Oil filter pliers need a jaw that stays still while the other closes on the can. Take the other jaw's pivot as datum, x rearward and y away from that jaw.

Your jaw is held between two cheeks 7 mm apart by 5 mm rivets at (−10.5, 13.4) and (14, 7.5), which swell to 5.2 mm when set. The cheeks join in a round crown of 3.5 mm inside radius, whose inner face falls from y = 22.9 at x = −22 to 15.8 at x = 19. The moving jaw's boss sweeps a 6.4 mm radius about the datum. Its tip should meet yours near (−104.5, −23.5).

Oily steel cans of 60 to 100 mm must not slip at 30 N m. Their centres lie near (−68, −26) for the smallest and (−54, −41) for the largest. The pad force is up to 1.5 kN, which puts about 5 kN on the front rivet. Make 50,000 a year.

A curved arm with 1.5 kN near its end is mainly a bending problem, so I choose 42CrMo4, drop forged and hardened to about 50 HRC. The die parts on the middle plane, with 5 degrees of draft each way.

The arm and tang are 6.8 mm thick, 0.2 mm less than the gap. The tang's back is rounded to 3.3 mm radius and fills the crown, which gives depth where the boss takes it away below. The notch for the boss stands 7.4 mm from the datum, so two as-forged faces pass with 1 mm to spare. The neck left there is about 11 mm deep. At the front rivet the hole bears 5,000 / (5.2 × 6.8) = 141 MPa.

The pad is 13 mm wide and follows an arc larger than any of the cans. Eleven teeth at about 2.8 mm pitch stand in two groups, up to 1.5 mm above the stretch between them, so a can rests on both. All the grooves are milled from one direction.

The part in CadQuery (millimetres):

```python
"""Fixed jaw."""

import math
import cadquery as cq

TANG_RIVETS = [(-10.5, 13.4), (14, 7.5)]
GAP = 7  # room between the cheeks
PLAY = 0.2
TANG_HOLE = 5 + PLAY
PAD_WIDTH, DRAFT, JAW_EDGE = 13, 5, 1
LAND_R, ROOT_R, PAD, TOOTH_STEP = 64.4, 66.3, 4.6, 2.5
BOSS_ROOM = 7.4  # from the moving jaw's pivot to the tang's notch: it and the moving jaw's boss stay as forged, and pass with 1 mm
THICKNESS, CENTRE = GAP - PLAY, cq.Vector(-44, -52.3)
PAD_SPAN, TEETH = (110, 153), [(111, 6), (141, 5)]
ARM = [(-46, 28.4, 62), (-87.5, 12, 76), (-106, -13, 12), (-105, -22.5, 1.6), (-92, -2.5, 45), (-70, 10.2, 34), (-38, 17.3, 48),
       (-15, 0, 1.8), (-4, BOSS_ROOM, 12), (5.5, BOSS_ROOM, 7), (9.5, 0.5, 4), (21, 1.5, 5), (20, 13.2, 4), (-16, 19.4, 20)]  # tang
SPINE, SPINE_R = [cq.Vector(-16, 18.4), cq.Vector(15, 13)], 3.3  # the tang's round back fills the crown of the channel


def polar(length, angle):
    return cq.Vector(length * math.cos(math.radians(angle)), length * math.sin(math.radians(angle)))


def outline(corners):
    """The arcs (centre, radius, start, end) of a rounded polygon, anticlockwise; hollow ones have a negative radius."""
    arcs = []
    for i, (x, y, radius) in enumerate(corners):
        x0, y0, _ = corners[i - 1]
        x1, y1, _ = corners[(i + 1) % len(corners)]
        start = math.degrees(math.atan2(y - y0, x - x0)) - 90
        end = math.degrees(math.atan2(y1 - y, x1 - x)) - 90
        turn = (end - start + 180) % 360 - 180
        radius = math.copysign(radius, turn)
        centre = cq.Vector(x, y) - polar(radius / math.cos(math.radians(turn / 2)), start + turn / 2)
        arcs.append((centre, radius, start, start + turn))
    return arcs


def slot(radius, start, end, lead=0, wrap=0):
    """The arcs of a curved slot; its first end can wrap further round, to meet the inner side later."""
    first, last = [CENTRE + polar(radius + PAD / 2, angle) for angle in (start, end)]
    return [(CENTRE, radius + PAD, start, end), (last, PAD / 2, end, end + 180),
            (CENTRE, -radius, end + 180, start + lead + 180), (first, PAD / 2, start + 180 - wrap, start + 360)]


def section(arcs, inset, z):
    """The closed wire through the arcs, moved inwards, at a height."""
    points = [[centre + polar(radius - inset, angle) + cq.Vector(0, 0, z) for angle in (start, (start + end) / 2, end)]
              for centre, radius, start, end in arcs]
    edges = []
    for i, arc in enumerate(points):
        before = points[i - 1][2]
        if (arc[0] - before).Length > 1e-6:
            edges.append(cq.Edge.makeLine(before, arc[0]))
        edges.append(cq.Edge.makeThreePointArc(*arc))
    return cq.Wire.assembleEdges(edges)


def forged(profiles, thickness):
    """A shape that is drafted and rounded both ways from the parting plane."""
    height = thickness / 2
    inset = height * math.tan(math.radians(DRAFT))
    halves = [cq.Workplane(obj=cq.Solid.makeLoft([section(arcs, 0, 0), section(arcs, inset, height)], True)) for arcs in profiles]
    half = halves[0]
    for other in halves[1:]:
        half = half.union(other)
    return half.faces(">Z").edges().fillet(JAW_EDGE).mirror("XY", union=True)


def forging():
    """The arm and its pad, which has a raised land for each group of teeth."""
    lands = [slot(LAND_R, first + 0.3 * TOOTH_STEP, first + (count - 1.3) * TOOTH_STEP) for first, count in TEETH]
    root = slot(ROOT_R, *PAD_SPAN, lead=3, wrap=60)  # its first end runs on into the land beside it
    along = SPINE[1] - SPINE[0]
    length, diagonal = along.Length, SPINE_R * math.sqrt(0.5)
    spine = (
        cq.Workplane(cq.Plane(SPINE[0], along, (0, 0, 1)))
        .moveTo(-SPINE_R, 0)
        .threePointArc((-diagonal, diagonal), (0, SPINE_R))
        .lineTo(length, SPINE_R)
        .threePointArc((length + diagonal, diagonal), (length + SPINE_R, 0))
        .close()
        .revolve(360, (0, 0, 0), (1, 0, 0))
    )
    return forged([outline(ARM)], THICKNESS).union(forged([root, *lands], PAD_WIDTH)).union(spine)


def tooth_gaps():
    """The roots of the 90 degree grooves between the teeth, and the angle of the one direction that they are all cut from."""
    angles = [first + (i - 0.5) * TOOTH_STEP for first, count in TEETH for i in range(count + 1)]
    return [CENTRE + polar(ROOT_R - 0.1, angle) for angle in angles], sum(PAD_SPAN) / 2


roots, way = tooth_gaps()
groove = (
    cq.Workplane("XY")
    .rect(4, 4, centered=False)
    .extrude(PAD_WIDTH, both=True)
    .rotate((0, 0, 0), (0, 0, 1), way + 135)
)
part = forging()
for root in roots:
    part = part.cut(groove.translate(root))

bores = cq.Workplane("XY").pushPoints(TANG_RIVETS).circle(TANG_HOLE / 2).extrude(20, both=True)
result = part.cut(bores)
```
